Two cradles carry the electronics tube of an underwater vehicle from below and tie its left and right decks together. Measured from the tube's axis, the tube has a radius of 60 mm, the decks' undersides lie 21 mm below, and the decks begin 66 mm out on each side and are 14 mm thick. M5 screws come down through the decks at 78 and 96 mm on each side and reach up to 21 mm below them. A second tube passes underneath, with its top 86 mm below the axis. When the vehicle is lifted, each cradle is squeezed between the decks by up to 150 N, acting at the decks' mid-thickness. It works in sea water, and 200 are needed a year.

The cradle must hold a round tube, bridge the gap between two decks and survive the sea. HDPE does not corrode and cannot scratch the tube's coating. Routing from 14 mm sheet cuts the seat, the arms and the dowel holes in one go.

The lifting load sets the rim. From the decks' mid-thickness to the middle of a 16 mm rim is 54 mm, so 150 N bends the bottom with 8.1 N m. On 16 × 14 mm that is 14 MPa, against a yield of about 25. The rim ends 76 mm below the axis and clears the lower tube by 10 mm.

Threads in HDPE would creep, so each screw draws on a steel cross dowel in a 10.2 mm hole, centred 14 mm below the top face. The screw holes are 24 mm deep, 3 mm more than the screws reach. The arms are 28 mm deep, which leaves 4 mm under those holes.

The part in build123d (millimetres):

```python
"""Saddle."""

from build123d import *

PLATE = 14  # every frame plate
DECK_TOP = 185
DECK_UNDER = DECK_TOP - PLATE
DOWEL_HOLE = 10.2
DOWEL_AT = 14
DOWEL_REACH = 24
SADDLE_END = 108
SADDLE_ARM = 28
SADDLE_RIM = 16
SADDLE_SCREW, CLAMP_SCREW = 96, 78
HULL_Z = 192
HULL_D = 120
CLEAR = {2.5: 2.9, 3: 3.4, 4: 4.5, 5: 5.5, 6: 6.6}
DOWN = (Align.CENTER, Align.CENTER, Align.MAX)
SIDES = (1, -1)


def at(origin, z_dir=(0, 0, 1), x_dir=None):
    return Location(Plane(origin=origin, x_dir=x_dir, z_dir=z_dir))


def drilled(d, depth):
    Cylinder(d / 2, depth, align=DOWN, mode=Mode.SUBTRACT)


def dowel_places(edge_holes):
    return [spot(place, z=-DOWEL_AT)[:2] for place in edge_holes]


def spot(place, x=0, y=0, z=0):
    return tuple(round(v, 3) for v in (place * Pos(x, y, z)).position)


SADDLE_FACE = DECK_UNDER - HULL_Z  # the face that lies under the decks, from the tube's axis
SADDLE_EDGE = [at((s * x, SADDLE_FACE, PLATE / 2), (0, 1, 0)) for s in SIDES for x in (SADDLE_SCREW, CLAMP_SCREW)]


def saddle_outline():
    with BuildSketch() as outline:
        Circle(HULL_D / 2 + SADDLE_RIM)
        with Locations((0, SADDLE_FACE)):
            Rectangle(2 * SADDLE_END, SADDLE_ARM, align=(Align.CENTER, Align.MAX))
            Rectangle(2 * SADDLE_END, HULL_D, align=(Align.CENTER, Align.MIN), mode=Mode.SUBTRACT)
        fillet(outline.vertices().filter_by_position(Axis.Y, SADDLE_FACE - SADDLE_ARM - 0.1, SADDLE_FACE - SADDLE_ARM + 0.1), 6)
        Circle(HULL_D / 2, mode=Mode.SUBTRACT)
    return outline.sketch


with BuildPart() as saddle:
    extrude(saddle_outline(), PLATE, dir=(0, 0, 1))
    with Locations(*dowel_places(SADDLE_EDGE)):
        Hole(DOWEL_HOLE / 2)
    with Locations(*SADDLE_EDGE):
        drilled(CLEAR[5], DOWEL_REACH)

result = saddle.part
```
